- Keeps a small drone's 2.8 g pouch cell from rattling or striking the circuit board above it in a crash.
- Datum: board centre, x right, y toward the nose.
- Below: a 1.5 mm foam sheet already stuck on the cell, spanning x -8.25 to 4.25 and y -7.5 to 7.5. Between this sheet, unsqueezed, and the board there is 1.2 mm.
- Above: the bare middle of the board. Keep off the switch terminals, which reach forward to y = -5.8, the cell lead's hole, whose edge is at x = 4.45, and the small parts in both left corners, beyond about x = -4 and 4 mm either side of the centreline.
- The cell thickens with age.
- The board must lift off for repairs.
- 100,000 a year.

The pad has to press gently, absorb a blow and follow a swelling cell, which foam does in one piece. It is die cut from adhesive sheet.

At 1.5 mm in a 1.2 mm gap, it and the sheet below are squeezed by 0.3 mm together. That holds the cell still and leaves foam to give as the cell grows.

The outline is a tee that fills the bare board: a bar 7.8 mm wide from y = -5.3 to 7.3, with a leg of the same width out to x = -8.0. It stops 0.5 mm short of the switch terminals and of the cell lead's hole, and leaves the two left corners to the parts there. The tee bears on 130 mm², so the cell's blow is spread over bare board and not taken by solder joints.

Only the underside sticks, so the board lifts away freely. The corners are rounded to 0.5 mm.

The model, in CadQuery:

```python
"""Spacer pad. Adhesive foam, thicker than the parts under the board are high; it takes the cell's blow in a crash on some 130 mm2."""

import cadquery as cq

PAD_T, PAD_ROUND = 1.5, 1.0  # both pads; together they are squeezed by 0.3, and give 0.8 more if the cell swells
SPACER_X, SPACER_Y, SPACER_BAR = (-8.0, 3.9), (-5.3, 7.3), 7.8  # a tee that bears on the bare board between the parts


def spacer_corners():
    """The tee of the spacer pad, anticlockwise."""
    (left, right), (rear, front), half = SPACER_X, SPACER_Y, SPACER_BAR / 2
    return [(-half, rear), (right, rear), (right, front), (-half, front), (-half, half), (left, half), (left, -half), (-half, -half)]


pad = (
    cq.Workplane("XY")
    .polyline(spacer_corners())
    .close()
    .extrude(PAD_T)
    .edges("|Z")
    .fillet(PAD_ROUND / 2)
)

result = pad
```
